The single drive wheel of a tube-running toy car needs a hub to join its rubber tyre to the axle. Datum: the wheel's mid-plane, Z along the axle toward the gears, in mm.
- Tyre: moulded with a 22.2 bore and a bead 3.6 wide and 0.5 high; it must be stretched about 3 per cent, and stay on sideways.
- Axle: 1.5 diameter steel, knurled under the hub.
- Gear side: the wheel gear's hub, 3.6 diameter, butts at Z 3.0; a wall stands at Z 3.2. Two fixed bosses reach in from it to Z 0.6, between radii 6.6 and 9.8.
- Other side: an axle boss, 3.6 diameter, at Z −2.95, and a wall at Z −3.2.
- Torque: up to 21.4 mNm.
- It must run true at 1,950 rpm.
- 100,000 a year.

Fixed bosses reach deep into the wheel from the gear side, so the hub is a cup: a 1.2 mm web on the far side, a rim, and a centre boss 3.6 mm across. Six ribs stiffen the web. They stop at the mid-plane, 0.6 mm short of the fixed bosses.

The groove for the tyre is 22.8 mm across its floor, which stretches the bead by 2.7 per cent. Flanges 0.5 mm high and 1 mm wide hold it sideways. The rim under the groove is 1.1 to 1.2 mm thick, close to the web's thickness, so the part cools evenly and stays round.

The bore is 0.01 mm under the axle and 5.8 mm long. The knurl bites into the ABS and carries the torque.

Two slides form the groove. The gate lies in a dimple 0.3 mm deep in the flat face, so its stub can't scrape the wall 0.4 mm away.

CAD program (OpenSCAD, mm):

```openscad
// Wheel hub.

$fn = 180;

WALL = 1.2;
RIB = 1.15;  // at its root
SKIN_DRAFT = 1.5;
DRAFT = 0.6;
PRESS = 0.01;  // a hole is this much under the pin that is pressed into it; the pin's knurl stands higher, and holds it
LEAD_IN = 0.3;
TYRE_R = 13.1;
TYRE_THICK = 1.7;

// groove, boss and ribs
HUB_R = 11.9;
HUB_HALF = 2.8;
GROOVE_HALF = 1.8;
HUB_BOSS_D = 3.6;
HUB_BOSS_Y = 3;
HUB_RIBS = 6;

// the gate lies in a dimple, in the flat face toward the wall at Z -3.2
HUB_GATE_R = 2.8;
DIMPLE_D = 2;
DIMPLE_DEEP = 0.3;
DIMPLE_DRAFT = 10;
AXLE_D = 1.5;

eps = 0.01;

seat = TYRE_R - TYRE_THICK;
rim = seat - WALL;
web = -HUB_HALF + WALL;
boss = HUB_BOSS_D / 2;

// How far a drafted face leans over that run.
function lean(run, angle = SKIN_DRAFT) = abs(run) * tan(angle);

function unit(v) = v / norm(v);

// The arc that rounds corner p, between its neighbours.
function arc(before, p, after, radius, steps = 16) =
    let (
        a = unit(before - p),
        b = unit(after - p),
        half = acos(a * b) / 2,
        centre = p + unit(a + b) * radius / sin(half),
        from = p + a * radius / tan(half) - centre,
        start = atan2(from[1], from[0]),
        sweep = -sign(cross(a, b)) * (180 - 2 * half)
    )
    [for (i = [0 : steps])
        centre + radius * [cos(start + sweep * i / steps), sin(start + sweep * i / steps)]];

// A face through corners [u, v] or [u, v, radius].
module outline(corners) {
    n = len(corners);
    flat = [for (c = corners) [c[0], c[1]]];
    polygon([
        for (i = [0 : n - 1])
            each len(corners[i]) == 3
                ? arc(flat[(i + n - 1) % n], flat[i], flat[(i + 1) % n], corners[i][2])
                : [flat[i]]
    ]);
}

// A bore down from z = 0, with a lead-in at its mouth.
module pin_hole(deep, d) {
    rotate_extrude()
        polygon([
            [0, -deep - eps],
            [d / 2, -deep - eps],
            [d / 2, -LEAD_IN],
            [d / 2 + 0.6 * LEAD_IN, 0],
            [d / 2 + 0.6 * LEAD_IN, eps],
            [0, eps]
        ]);
}

// A drafted rib, long by wide at its root.
module blade(high, long, wide, draft = DRAFT) {
    inset = 2 * lean(high, draft);
    linear_extrude(height = high, scale = [1 - inset / long, 1 - inset / wide])
        square([long, wide], center = true);
}

module dimple() {
    translate([HUB_GATE_R, 0, -HUB_HALF - eps])
        cylinder(
            h = DIMPLE_DEEP + eps,
            r1 = DIMPLE_D / 2 + lean(eps, DIMPLE_DRAFT),
            r2 = DIMPLE_D / 2 - lean(DIMPLE_DEEP, DIMPLE_DRAFT)
        );
}

module wheel_hub() {
    difference() {
        union() {
            rotate_extrude()
                outline([
                    [0, -HUB_HALF],
                    [HUB_R, -HUB_HALF, 0.3],
                    [HUB_R, -GROOVE_HALF],
                    [seat, -GROOVE_HALF],
                    [seat, GROOVE_HALF],
                    [HUB_R, GROOVE_HALF],
                    [HUB_R, HUB_HALF],
                    [rim + lean(2 * HUB_HALF), HUB_HALF],
                    [rim, web, 0.5],
                    [boss + lean(2 * HUB_HALF), web, 0.5],
                    [boss, HUB_BOSS_Y],
                    [0, HUB_BOSS_Y]
                ]);
            for (i = [0 : HUB_RIBS - 1])
                rotate([0, 0, i * 360 / HUB_RIBS])
                    translate([(boss + rim) / 2, 0, web - 0.2])
                        blade(0.2 - web, rim - boss + 1, RIB);
        }
        translate([0, 0, HUB_BOSS_Y])
            pin_hole(HUB_BOSS_Y + HUB_HALF, AXLE_D - PRESS);
        dimple();
    }
}

wheel_hub();
```
